Background: when a mower's blade clutch is switched off, a magnet clamps the clutch's iron armature against a steel shoe, and friction stops the blades. There are two such shoes side by side, 38° apart round the clutch's axis, with opposite magnetic poles.

Requirements, from the shoe's underside and a point 91.5 mm from the axis (+y toward the axis):
- Two 5 mm rivets at (16.5, 5) and (-16.5, -5), heads 9.5 mm, on spacers 8 mm across.
- Covers a magnet under it, x ±14.5, y -9 to 12.5, with two corners cut off to clear the spacers, and leads 0.17 mWb to the armature.
- Armature: radius 76 mm, pressing on the underside with 95 N. Springs on it sweep out to radius 71 mm, up to 2.4 mm high.
- At least 5 mm between the shoes.
- Outside radius 115 mm at most.
- Stops the armature from 3,600 rpm at each switch-off. 60,000 a year.

The shoe is pole piece, stop and brake lining at once, so it has to be iron: sintered steel, pressed to its outline with both holes, then phosphated.

Its inner edge is an arc of 72 mm radius. That clears the springs by 1 mm and covers 4 mm of the armature's rim. A chamfer under the edge leaves 3.3 mm bearing, which crowds the flux: over about 120 mm² it reaches 1.4 T, and 1.4² / 2µ0 × 120 mm² gives the 95 N.

At 3.5 mm thick and 37 mm wide where the magnet ends, the section is 130 mm² and carries the flux at 1.3 T.

The plate spreads over the magnet and ends in a rounded ear of 6 mm radius at each rivet. The holes are 5.2 mm. The top edges are chamfered by 0.5 mm and end in a small flat, so that the press punches have no sharp rims.

The model, in OpenSCAD:

```openscad
// Brake shoe. Pole piece of one magnet; it overlaps the armature's rim, and is its stop and brake.

$fn = 96;

EDGE = 0.5;  // chamfers of sintered pieces end in a flat
LAND = 0.2;
RIVET_HOLE = 5.2;
SHOE_AT = 91.5;
SHOE_T = 3.5;
SHOE_IN = 72;
SHOE_HALF = 19;
POST_AT = [16.5, 5];
SHOE_EAR = 6;
HOLDER_L = 32;
POSTS = [POST_AT, -POST_AT];
eps = 0.01;

// Outward normal of the side from a to b, on a counterclockwise outline
function normal(a, b) = let (d = b - a) [d.y, -d.x] / norm(d);

// Radii are positive on outer corners and negative on inner ones.
// Centre of the fillet at corner p, between sides with normals m and n
function corner(p, m, n, r) = p - r * (m + n) / (1 + m * n);

// Centre of the fillet between an arc and the side through p with normal n;
// dir tells which way along the side it lies from the arc's centre
function blend(p, n, r, centre, radius, dir) =
    let (s = -r - (centre - p) * n, w = sqrt(pow(radius - r, 2) - s * s))
    centre + s * n + dir * w * [-n.y, n.x];

// Outward normal where two arcs touch
function touch(c1, r1, c2, r2) = (c2 - c1) / (r1 - r2);

// Points of an arc from normal m to normal n; skip = 1 leaves out its ends
function arc(c, r, m, n, inset, skip = 0) =
    let (
        start = atan2(m.y, m.x),
        turn = atan2(n.y, n.x) - start,
        sweep = turn - 360 * round(turn / 360),
        steps = $fn / 2
    )
    [for (i = [skip : steps - skip])
        let (a = start + sweep * i / steps)
        c + (r - inset) * [cos(a), sin(a)]];

function shoe_outline(inset = 0) =
    let (
        u = POST_AT.x, v = POST_AT.y,
        side = HOLDER_L / 2,
        back = SHOE_AT - SHOE_IN + 6,
        p = [
            [-u - SHOE_EAR, -v - SHOE_EAR], [side, -v - SHOE_EAR],
            [side, v], [SHOE_HALF - 1, v + 4],
            [SHOE_HALF + 0.5, back], [-SHOE_HALF - 0.5, back],
            [1 - SHOE_HALF, v + 1], [-u - SHOE_EAR, -2]
        ],
        n = [for (i = [0 : 7]) normal(p[i], p[(i + 1) % 8])],

        // ear around the post, blended into the side
        ear_r = 1.5,
        ear_low = blend(p[1], n[1], -ear_r, POST_AT, SHOE_EAR, -1),
        ear_high = blend(p[3], n[3], -ear_r, POST_AT, SHOE_EAR, 1),
        ear_from = touch(ear_low, -ear_r, POST_AT, SHOE_EAR),
        ear_to = touch(ear_high, -ear_r, POST_AT, SHOE_EAR),

        // hollow round the springs on the armature, with rounded tips
        tip_r = 2.5,
        hollow = [0, SHOE_AT],
        tip_right = blend(p[3], n[3], tip_r, hollow, -SHOE_IN, -1),
        tip_left = blend(p[5], n[5], tip_r, hollow, -SHOE_IN, 1),
        hollow_from = touch(tip_right, tip_r, hollow, -SHOE_IN),
        hollow_to = touch(tip_left, tip_r, hollow, -SHOE_IN)
    )
    concat(
        arc(corner(p[0], n[7], n[0], SHOE_EAR), SHOE_EAR, n[7], n[0], inset),
        arc(corner(p[1], n[0], n[1], 2), 2, n[0], n[1], inset),
        arc(ear_low, -ear_r, n[1], ear_from, inset),
        arc(POST_AT, SHOE_EAR, ear_from, ear_to, inset, skip = 1),
        arc(ear_high, -ear_r, ear_to, n[3], inset),
        arc(tip_right, tip_r, n[3], hollow_from, inset),
        arc(hollow, -SHOE_IN, hollow_from, hollow_to, inset, skip = 1),
        arc(tip_left, tip_r, hollow_to, n[5], inset),
        arc(corner(p[6], n[5], n[6], -10), -10, n[5], n[6], inset),
        arc(corner(p[7], n[6], n[7], SHOE_EAR), SHOE_EAR, n[6], n[7], inset)
    );

// Solid through a stack of outlines, each given as [inset, z]
module shoe_plate(levels) {
    rings = [for (l = levels) [for (q = shoe_outline(l[0])) [q.x, q.y, l[1]]]];
    count = len(rings[0]);
    top = len(levels) - 1;
    polyhedron(
        points = [for (ring = rings) each ring],
        faces = concat(
            [[for (i = [0 : count - 1]) i]],
            [for (k = [0 : top - 1], i = [0 : count - 1])
                let (
                    j = (i + 1) % count,
                    a = k * count + i,
                    b = a + count,
                    c = (k + 1) * count + j,
                    d = k * count + j
                )
                each [[a, b, c], [a, c, d]]],
            [[for (i = [count - 1 : -1 : 0]) top * count + i]]
        ),
        convexity = 6
    );
}

difference() {
    shoe_plate([
        [0, 0],
        [0, SHOE_T - EDGE],
        [LAND, SHOE_T - EDGE],
        [LAND + EDGE, SHOE_T]
    ]);

    // a chamfer under its tip narrows the face that brakes, and so crowds the flux
    translate([0, SHOE_AT, -eps])
        cylinder(h = EDGE + eps, r1 = SHOE_IN + LAND + EDGE + eps, r2 = SHOE_IN + LAND, $fn = 720);

    for (post = POSTS)
        translate([post.x, post.y, -eps])
            cylinder(h = SHOE_T + 2 * eps, d = RIVET_HOLE);
}
```
